We need a back for a thumbnail-sized video camera that makes 0.8 W of heat, flies indoors and gets dropped; it is fitted once, by hand, 100,000 times a year. The case's rear opening is 14.1 mm wide and 12.5 mm high. From the opening's middle, in the plane of its rim, x to the right as seen from in front of the lens and y up: a circuit board lies 2.7 mm inside and must not be knocked back, and its lamps must show from behind. The middle of each side wall has a window 5.4 mm wide, from 1.2 to 2.3 mm inside the rim. The 1.1 mm thick top wall is notched, 5.9 mm wide at x = -3.95 and 5.2 mm at x = 4.4, for tabs of the boards. Two 0.6 mm leads come out side by side at x = 2.8, y = -1.6, and a foam pad 3.2 x 7 mm rests against the cover's middle.

Hand fitting in one push suggests a snapped ABS plate, 13.9 x 12.3 x 1.1 mm, with 0.1 mm of play all round.

A lug on each side carries a barb that stands 0.35 mm into the case's window. The same lugs run on to 0.1 mm from the board, so they catch it in a knock while the pad does the everyday holding. Two tongues at the top reach into the notches behind the boards' tabs.

Six slots of 3.4 x 1 mm, in two columns, give about 19 mm² for warm air and leave the middle whole for the pad. The lead slot is open at the bottom edge, so the cover goes on after the leads are soldered. At 1.1 mm it is 0.1 mm narrower than the two leads together and grips them.

The backs of the barbs can be reached from outside the plate's edge, so the mould needs no side action.

The part in build123d (millimetres):

```python
"""Camera cover. The vented back of the camera. The rim of the case's opening lies at z = -5.2, and z rises into the case, toward the lens."""

from build123d import *

PLAY = 0.1  # a side, between mouldings
CORNER_R = 0.4  # inside corners of mouldings
CASE_W = 16.3
CASE_H = 14.7
CASE_BACK = -5.2
CASE_WALL = 1.1
SNAP_W, SNAP_Z, SNAP_BARB = 5, (-4, -3), 0.35
VENTS, VENT_SIZE, VENT_AT, VENT_PITCH = 3, (3.4, 1), (3.9, 2.7), 2  # two columns in the cover; the lamps show through the left one
CORD_X, CORD_Y, CORD_SLOT_W = 2.8, -1.6, 1.1  # the slot grips the two leads
TAB_X = -3.95
TAB_W = 5.5
BUTTON_X = 4.4
SENSOR_W = 13.8
SWITCH_TAB_W = SENSOR_W - 2 * BUTTON_X
VIDEO_Z = -2.5
CAMERA_WIRE = 0.6


def outline(plane, points, mirrored=False):
    """A flat polygon on a plane; mirrored: the points give its right half."""
    if mirrored:
        points = [*points, *[(-a, b) for a, b in reversed(points)]]
    return Face(Wire.make_polygon([plane.from_local_coords(p) for p in points]))


half_w, half_h = CASE_W / 2 - CASE_WALL - PLAY, CASE_H / 2 - CASE_WALL - PLAY
board = VIDEO_Z - PLAY
with BuildPart() as cover:
    with BuildSketch(Plane.XY.offset(CASE_BACK)):
        RectangleRounded(2 * half_w, 2 * half_h, CORNER_R - PLAY)
    extrude(amount=CASE_WALL)
    with Locations((0, 0, CASE_BACK)):
        # tongues that close the case's notches
        for x, width in ((TAB_X, TAB_W), (BUTTON_X, SWITCH_TAB_W)):
            with Locations((x, half_h - CASE_WALL, 0)):
                Box(width, 2 * CASE_WALL + PLAY, CASE_WALL, align=(Align.CENTER, Align.MIN, Align.MIN))
            with Locations((x, half_h + PLAY, 0)):
                Box(width, CASE_WALL, board - CASE_BACK, align=(Align.CENTER, Align.MIN, Align.MIN))
    # side lugs: they stop the video board in a knock, and snap into the case
    tip = half_w + PLAY + SNAP_BARB
    lug = [(half_w - CASE_WALL, CASE_BACK), (half_w, CASE_BACK), (half_w, SNAP_Z[0] + 0.05), (tip, SNAP_Z[0] + 0.05), (tip, SNAP_Z[0] + 0.3), (half_w, SNAP_Z[1]), (half_w, board), (half_w - CASE_WALL, board)]
    for side in (1, -1):
        extrude(outline(Plane.XZ, [(side * x, z) for x, z in lug]), SNAP_W / 2, both=True)
    with BuildSketch(Plane.XY.offset(CASE_BACK)):
        with Locations((0, VENT_AT[1])), GridLocations(2 * VENT_AT[0], VENT_PITCH, 2, VENTS):
            SlotOverall(*VENT_SIZE)
        with Locations((CORD_X, -half_h)):
            SlotCenterToCenter(2 * (half_h + CORD_Y + CAMERA_WIRE), CORD_SLOT_W, rotation=90)
    extrude(amount=CASE_WALL, mode=Mode.SUBTRACT)

result = cover.part
```
